- Trough at the top of a water curtain. It calms the feed so that water spills evenly over a weir.
- Datum: the housing's rear outer face for depth, its foot for height.
- Housing: 844 mm wide inside, 3 mm rear wall, closed at height 1,500.
- Weir: upright sheet with its rear face at depth 170 and its top edge at height 1,420. It forms the trough's front.
- Feed: 40 l/min from a 16 mm bore, falling from the top at depth 130, 300 mm left of the middle as seen from the front.
- A fan draws air out through a 250 mm hole in the rear wall, centred at height 1,300. Air rises behind the weir to reach it, and no water may splash into it.
- Water carries fine aluminium.
- 60 a year.

Weir and housing already form the front and ends, so the trough needs only a floor and a back. One 2 mm stainless sheet, cut by laser and folded once, gives both. It is welded in along its edges.

The floor lies 100 mm below the weir's edge and the back 80 mm behind it. The pool then holds about 844 x 78 x 98 mm = 6.5 litres. At 40 l/min the water stays about 10 s on average.

That alone doesn't make the spill even. The feed comes down at 3.3 m/s, 40 mm behind the weir and well off the middle, while the water stands only about 6 mm over the weir's edge. The jet turns up from the floor and heaps water over the weir near the feed. So the feed must run on down into a spreader pipe that lies under water along the trough: 40 mm bore, 800 mm long, closed at both ends, with twenty 8 mm holes spread along its underside and none right below the feed.

The back goes on up to the housing's top at height 1,500, so splashes from the feed can't reach the fan.

It also leaves 87 mm to the rear wall. That passage is 0.073 m² across the full width, against 0.049 m² for the fan's hole, so the trough doesn't throttle the air.

Wet aluminium gives off hydrogen, and a back closed right across would trap it. The fan's hole ends at height 1,425, so the back, the rear wall and the top would enclose a pocket 75 mm high, about 5.5 litres, that fills while the fan stands. So the back has a notch 40 mm wide and 20 mm high in its upper right corner, as seen from the front. The notch reaches the housing's top, and the gas leaves through it, over the weir and out at the open front.

The notch's 800 mm² are under 2% of the fan's hole, so little air slips past the water. It lies 680 mm from the feed. To reach it under the top, a drop would have to leave the water at 3.8 m/s, and the feed lands at only 3.5 m/s.

The trough has no drain: one in its floor would let water and sludge down behind the weir, into the air's way to the fan. At a stop its 6.5 litres stay and the aluminium settles. Hydrogen from there escapes over the weir and out at the housing's open front, but the sludge must be hosed out over the weir at the end of each day, through the 80 mm gap under the top. The jet must be kept off the notch, or water gets behind the back and can splash into the fan.

The spreader pipe is a piece of its own and is asked of the feed's designer. With a 2 mm wall it is 44 mm across, and the pool's 78 x 98 mm has room for it. The model still lacks it, and without it the spill is uneven.

CAD program (CadQuery, mm):

```python
"""Weir pool. X runs across from the housing's middle, Y up from its foot and Z forward from its rear outer face."""

import cadquery as cq

SHEET = 2
CURTAIN_W = 850
CURTAIN_H = 1500
CURTAIN_T = 3
WEIR_Z = 170
WEIR_TOP = 1420
POOL_W = 80
POOL_DEPTH = 100
VENT_W = 40
VENT_H = 20

CURTAIN_IN = CURTAIN_W / 2 - CURTAIN_T

floor, back = WEIR_TOP - POOL_DEPTH, WEIR_Z - POOL_W
pool = (
    cq.Workplane("YZ")
    .polyline(
        [
            (floor, WEIR_Z),
            (floor, back),
            (CURTAIN_H, back),
            (CURTAIN_H, back + SHEET),
            (floor + SHEET, back + SHEET),
            (floor + SHEET, WEIR_Z),
        ]
    )
    .close()
    .extrude(CURTAIN_IN, both=True)
    .edges(cq.selectors.NearestToPointSelector((0, floor + SHEET, back + SHEET)))
    .fillet(SHEET)
    .edges("|X and <Y and <Z")
    .fillet(2 * SHEET)
)

# a notch in the corner away from the feed lets hydrogen out from behind the back
vent = cq.Workplane("XY").box(2 * VENT_W, 2 * VENT_H, 4 * SHEET).translate((CURTAIN_IN, CURTAIN_H, back))
result = pool.cut(vent)
```
